Depths run from the mouth that enters the socket.
- Job: guides a 600 V plug into its socket and carries four contacts.
- Socket: shroud 69.5 mm outside (within 0.4 mm), at least 61.5 mm inside, 67 mm deep; key 7.5 × 6 mm.
- Contacts: 90° apart on a 36.5 mm circle; seen into the mouth, a 10 mm earth 30° clockwise from the key, three of 8 mm. Their 17 mm barrels start at 70 mm, each with an outward flat 6 mm off its axis, 7 mm long.
- Terminal cover: four 21 mm sleeves from 76.5 mm; central 4.2 × 16 tapping screw through a 3 mm wall, which seats at 84 mm.
- Rear housing: 76 × 3 mm female thread; its face at 70 mm seals at 79 to 85 mm diameter. An M3 screw head, 5.5 mm across, stands on it at 46.5 mm radius, opposite the key, at an angle that varies by 20° either way.
- Face gasket: 87 mm across, in front of 67 mm.
- Label: 22 × 39 × 0.15 mm, below the guiding surface.
- Load: 121 N m at the thread. Wet, knocks, V0.
- 20,000 a year.

Key and contact holes must keep their angle for life, so I put both in one injection moulding of toughened V0 nylon.

The shroud guides on bands at its front and root. Between them it is waisted to 68.6 mm, and a field 0.2 mm deep there keeps the label clear of the socket. The key is a thick lump, so a pocket 5.5 mm deep from one flank cores it. A short stub of the key at the root locates the gasket.

The floor is 3 mm thick. Behind it, pockets 6 mm deep with a flat stop the barrels turning. Dividing walls 2 mm thick separate the poles, and spurs on them fit between the cover's sleeves. A 9 mm post takes the cover's screw.

The flange, 90 mm across, covers the seal. Five scallops in its edge, 10° apart, let the screw head in close to where the thread stops. The 13 mm long spigot spreads the bending load to 121,000 / (π × 38²) = 27 N/mm.

The part in FreeCAD (millimetres):

```python
"""Front housing. Shroud, key and contact carrier are one moulding, so the earth pin's hour cannot be altered."""

import FreeCAD as App
import Part
from FreeCAD import Vector
from math import cos, radians, sin, tan

KEY_ANGLE = 135
DRAFT, WALL, PLAY = 0.6, 3, 0.25
SLOPE = tan(radians(DRAFT))
SHROUD_R, SHROUD_BORE_R, SHROUD_L = 34.75, 30.75, 67
KEY_W, KEY_H = 7.5, 6
PIN_CIRCLE_R, EARTH_ANGLE = 18.25, 30  # the earth pin's angle from the key gives 5 h
PHASE_D = 8
EARTH_D = 10
WAIST_R, WAIST_FROM, WAIST_TO = 34.3, 15, 60
STUB_AT, STUB_NOSE = 65.2, 0.8
KEY_POCKET, KEY_POCKET_R = (2.5, 10), 35
FLANGE_R, FLANGE_BACK = 45, SHROUD_L + WALL
SPIGOT_D = 76
SPIGOT_L = 13
SPIGOT_BORE_R = 34
LABEL_AT = 29
LABEL_ANGLE = 235
FIELD_R, FIELD_W, FIELD_ARC = 34.1, 24, 69  # sunk field for the label
CATCH_R = 46.5
CATCH_HEAD_D = 5.5
SCALLOPS, SCALLOP_STEP = 5, 10  # take up the scatter of the thread's start
BARREL_D = 17
FLAT_X = 6
BARREL_AT = FLANGE_BACK
THIN = 2
POCKET_R, POCKET_H = (BARREL_D + PLAY) / 2, 6
DIVIDER_H, POST_H, POST_D, POST_PILOT_D = 12.5, 14, 9, 3.3
SPUR_W = 4.4  # spurs on the dividers key the cover by its sleeves

ORIGIN, X, Z = Vector(0, 0, 0), Vector(1, 0, 0), Vector(0, 0, 1)


def outline(corners, y=0):
    """A closed wire parallel to the XZ plane through corners (x, z) or (x, z, fillet)."""
    points = [Vector(c[0], y, c[1]) for c in corners]
    bends = []
    for i, corner in enumerate(corners):
        p = points[i]
        if len(corner) == 2:
            bends.append((p,))
            continue
        radius = corner[2]
        back = (points[i - 1] - p).normalize()
        ahead = (points[(i + 1) % len(points)] - p).normalize()
        half = back.getAngle(ahead) / 2
        middle = (back + ahead).normalize()
        reach = radius / tan(half)
        bends.append((p + back * reach, p + middle * (radius / sin(half) - radius), p + ahead * reach))
    edges = []
    for i, bend in enumerate(bends):
        edges.append(Part.LineSegment(bends[i - 1][-1], bend[0]).toShape())
        if len(bend) == 3:
            edges.append(Part.Arc(*bend).toShape())
    return Part.Wire(edges)


def turned(*corners):
    """A solid of revolution about z through corners (r, z) or (r, z, fillet)."""
    return Part.Face(outline(corners)).revolve(ORIGIN, Z, 360)


def drafted(d, start, end):
    """A boss or core pin along z that is d across at its start and narrows toward its end."""
    length = abs(end - start)
    return Part.makeCone(d / 2, d / 2 - length * SLOPE, length, Vector(0, 0, start), Vector(0, 0, end - start))


def drafted_block(length, width, height):
    """A block on the carrier's floor, centred on z, that narrows upward."""
    x, y, inset = length / 2, width / 2, height * SLOPE
    block = Part.makeWedge(-x, 0, -y, -y + inset, -x + inset, x, height, y, y - inset, x - inset)
    return block.rotated(ORIGIN, X, 90).translated(Vector(0, 0, BARREL_AT))


def key_outline(z, grow=0):
    r = KEY_W / 2 + grow
    x1, x2 = SHROUD_R - KEY_H + KEY_W / 2, SHROUD_R + KEY_H - KEY_W / 2
    return Part.Wire([
        Part.LineSegment(Vector(x1, -r, z), Vector(x2, -r, z)).toShape(),
        Part.Arc(Vector(x2, -r, z), Vector(x2 + r, 0, z), Vector(x2, r, z)).toShape(),
        Part.LineSegment(Vector(x2, r, z), Vector(x1, r, z)).toShape(),
        Part.Arc(Vector(x1, r, z), Vector(x1 - r, 0, z), Vector(x1, -r, z)).toShape(),
    ])


def key_pocket_outline(y, inset=0):
    width, height = KEY_POCKET
    x1, x2 = KEY_POCKET_R + inset, KEY_POCKET_R + width - inset
    z1, z2 = (WAIST_FROM - height) / 2 + inset, (WAIST_FROM + height) / 2 - inset
    r = 1 - inset
    return outline([(x1, z1, r), (x2, z1, r), (x2, z2, r), (x1, z2, r)], y)


def band(inner_r, outer_r, width, arc):
    """An arc of a tube, centred on +x."""
    base = Vector(0, 0, -width / 2)
    sector = Part.makeCylinder(outer_r, width, base, Z, arc)
    return sector.cut(Part.makeCylinder(inner_r, width, base)).rotated(ORIGIN, Z, -arc / 2)


def barrel_seat(grow, slope):
    """A round with a flat toward +x, whose sides lean outward by slope."""
    r, flat, lean = POCKET_R + grow, FLAT_X + 0.15 + grow, POCKET_H * slope
    top = BARREL_AT + POCKET_H
    cone = Part.makeCone(r, r + lean, POCKET_H, Vector(0, 0, BARREL_AT))
    side = outline([(-2 * r, BARREL_AT), (flat, BARREL_AT), (flat + lean, top), (-2 * r, top)], -2 * r)
    return cone.common(Part.Face(side).extrude(Vector(0, 4 * r, 0)))


def polar(shape, radius, angles):
    """Copies of a shape, moved out along x and turned about z."""
    moved = shape.translated(Vector(radius, 0, 0))
    return [moved.rotated(ORIGIN, Z, angle) for angle in angles]


POLES = [EARTH_ANGLE + 90 * k for k in range(4)]  # earth, L1, L2, L3

spigot_r, end = SPIGOT_D / 2, FLANGE_BACK + SPIGOT_L

# shroud, flange and threaded spigot
part = turned((0, 0), (SHROUD_R - WAIST_FROM * SLOPE, 0, 1), (SHROUD_R, WAIST_FROM), (WAIST_R, WAIST_FROM),
              (WAIST_R, WAIST_TO), (SHROUD_R, WAIST_TO), (SHROUD_R + 0.1, SHROUD_L), (FLANGE_R, SHROUD_L, 0.6),
              (FLANGE_R, FLANGE_BACK), (spigot_r, FLANGE_BACK), (spigot_r, end - 1.5), (spigot_r - 1.5, end),
              (SPIGOT_BORE_R + 0.2, end), (SPIGOT_BORE_R, FLANGE_BACK, 0.8), (0, FLANGE_BACK))

# the key, and its stub at the root, which locates the gasket
for front, back, grow, nose in ((0, WAIST_FROM, 0, 1), (STUB_AT, SHROUD_L, 0.1, STUB_NOSE)):
    key = Part.makeLoft([key_outline(front, grow - (back - front) * SLOPE), key_outline(back, grow)], True, True)
    key = key.makeFillet(nose, [e for e in key.Edges if e.CenterOfMass.z < front + 0.01])
    part = part.fuse(key).removeSplitter()
part = part.cut(turned((0, 0), (SHROUD_BORE_R + 1.4, 0), (SHROUD_BORE_R + SHROUD_L * SLOPE, 0.7),
                       (SHROUD_BORE_R, SHROUD_L), (0, SHROUD_L)))
field = band(FIELD_R, SHROUD_R, FIELD_W, FIELD_ARC)
part = part.cut(field.rotated(ORIGIN, Z, KEY_ANGLE - LABEL_ANGLE).translated(Vector(0, 0, LABEL_AT)))

# the key is cored from one flank
depth = KEY_W - THIN
part = part.cut(Part.makeLoft([key_pocket_outline(KEY_W / 2),
                               key_pocket_outline(KEY_W / 2 - depth, depth * tan(radians(1)))], True, True))

# scallops for the housing screw's head
scallop = Part.makeCylinder(CATCH_HEAD_D / 2 + 0.2, WALL, Vector(0, 0, SHROUD_L))
first = 180 - SCALLOPS // 2 * SCALLOP_STEP
for cutter in polar(scallop, CATCH_R, [first + k * SCALLOP_STEP for k in range(SCALLOPS)]):
    part = part.cut(cutter)

# pockets whose flats keep the pins from turning
for seat in polar(barrel_seat(THIN, -SLOPE), PIN_CIRCLE_R, POLES):
    part = part.fuse(seat)
part = part.removeSplitter()
for seat in polar(barrel_seat(0, SLOPE), PIN_CIRCLE_R, POLES):
    part = part.cut(seat)

# dividing walls with their spurs, and the post for the cover's screw
for angle in (45, 135):
    divider = drafted_block(2 * SPIGOT_BORE_R + THIN, THIN, DIVIDER_H)
    part = part.fuse(divider.rotated(ORIGIN, Z, EARTH_ANGLE + angle)).removeSplitter()
for width, height in ((SPUR_W + THIN, POCKET_H), (SPUR_W, DIVIDER_H)):
    spur = drafted_block(THIN, width, height)
    for copy in polar(spur, PIN_CIRCLE_R * cos(radians(45)), [pole + 45 for pole in POLES]):
        part = part.fuse(copy)
    part = part.removeSplitter()
part = part.fuse(drafted(POST_D, BARREL_AT, BARREL_AT + POST_H)).removeSplitter()
part = part.cut(drafted(POST_PILOT_D + 0.1, BARREL_AT + POST_H, BARREL_AT))
for pole, d in zip(POLES, (EARTH_D, PHASE_D, PHASE_D, PHASE_D)):
    hole_r, sink_r = (d + PLAY) / 2, d / 2 + 0.6
    hole = turned((0, BARREL_AT - WALL), (hole_r, BARREL_AT - WALL), (hole_r, BARREL_AT - (sink_r - hole_r)),
                  (sink_r, BARREL_AT), (0, BARREL_AT))
    part = part.cut(polar(hole, PIN_CIRCLE_R, [pole])[0])

result = part.removeSplitter()
Part.show(result)
```
